A chiller's evaporator coil lies in a round bath of glycol-water or ethanol, and is made in two lengths. Yours is the upper one. Datum: bath axis at the floor's top face, x right, y rearward, z up.

The lower length ends at (-192.3, -111, 148), running anticlockwise from above and climbing 25 mm a turn; a coupling takes 10 mm of your 19.05 mm tube. Yours leaves through a floor sleeve of 19.2 mm bore at (-165.6, 57.6) and ends at z -267, where the next line slides over it. All three joints are brazed.

The bath is 510 mm across inside, with liquid to z 265. Its 420 mm opening above should stay free but for the outlet tail. We want at least 0.3 m² in the liquid, for 16 bar. The bender takes 6 m of tube.

Copper conducts well and brazes easily; 10 µm of nickel keeps it from the coolant, with the tails left bare for the braze. The wall is 1.5 mm: 1.6 x 17.55 / 3 = 9.4 MPa at 16 bar.

The winding carries on at the lower length's radius of 222 mm. Its inner side is then at 212.5 mm, just outside the opening's 210. A pitch of 25 mm leaves 6 mm between turns for liquid to pass.

It has 3.75 turns. With the tail that takes 5.89 m of tube; four turns would need 6.24 m, too long for the bender. The part above the floor has 0.34 m² of surface, and its top lies at z 251, under the liquid.

From the last turn the tube runs straight for 40 mm, bends 60° inward, runs another 40 mm and turns down through the sleeve. Both bends have a radius of 40 mm, about two diameters.

The part in CadQuery (millimetres):

```python
"""Upper coil. The origin lies 15 mm behind the bath's axis and 842 mm below the floor's top face:
the brief's datum is at (0, -15, 842) here. The axes point the same way."""

from math import cos, radians, sin, tan
import cadquery as cq

TANK_Y = -15
COIL_D, COIL_WALL, COIL_R, COIL_PITCH, COIL_START, Z_COIL = 19.05, 1.5, 222, 25, 210, 890
LOWER_TURNS, UPPER_TURNS, COIL_BEND, COIL_LEAD, COIL_INWARD, Z_TAILS = 4, 3.75, 40, 40, 60, 575
Y = cq.Vector(0, 1, 0)
Z = cq.Vector(0, 0, 1)


def polar(r, angle, z=0):
    return cq.Vector(r * cos(radians(angle)), r * sin(radians(angle)), z)


def on_tank(r, angle, z):
    return polar(r, angle, z) + Y * TANK_Y


COIL_END = COIL_START + 360 * (LOWER_TURNS + UPPER_TURNS)
COIL_FOOT = on_tank(COIL_R, COIL_START, Z_COIL)
COIL_JOINT = COIL_FOOT + Z * (COIL_PITCH * LOWER_TURNS)
COIL_HEAD = on_tank(COIL_R, COIL_END, COIL_JOINT.z + COIL_PITCH * UPPER_TURNS)
COIL_KNEE = COIL_HEAD + polar(COIL_LEAD + COIL_BEND * tan(radians(COIL_INWARD / 2)), COIL_END + 90)
OUTLET_TAIL = (COIL_KNEE + polar(COIL_LEAD + COIL_BEND * (1 + tan(radians(COIL_INWARD / 2))), COIL_END + 90 + COIL_INWARD)).toTuple()[:2]
UPPER_LEG = [COIL_HEAD, COIL_KNEE, cq.Vector(*OUTLET_TAIL, COIL_HEAD.z), cq.Vector(*OUTLET_TAIL, Z_TAILS)]


def pipe(points, d, wall, radius):
    """A tube through corner points."""
    path = cq.Wire.makePolygon(points).fillet(radius)
    return (
        cq.Workplane(cq.Plane(origin=points[0], normal=points[1] - points[0]))
        .circle(d / 2)
        .circle(d / 2 - wall)
        .sweep(cq.Workplane(obj=path))
    )


start = COIL_JOINT
turns = UPPER_TURNS
leg = UPPER_LEG

helix = cq.Wire.makeHelix(COIL_PITCH, COIL_PITCH / 4, COIL_R)
quarter = (
    cq.Workplane("XZ")
    .center(COIL_R, 0)
    .circle(COIL_D / 2)
    .circle(COIL_D / 2 - COIL_WALL)
    .sweep(cq.Workplane(obj=helix), isFrenet=True)
    .solids()
    .val()
)
winding = [
    quarter.moved(cq.Location((0, TANK_Y, start.z + k * COIL_PITCH / 4), (0, 0, COIL_START + 90 * k)))
    for k in range(int(4 * turns))
]

coil = pipe(leg, COIL_D, COIL_WALL, COIL_BEND).solids().val().fuse(*winding, glue=True, tol=0.001)
result = cq.Workplane(obj=coil)
```
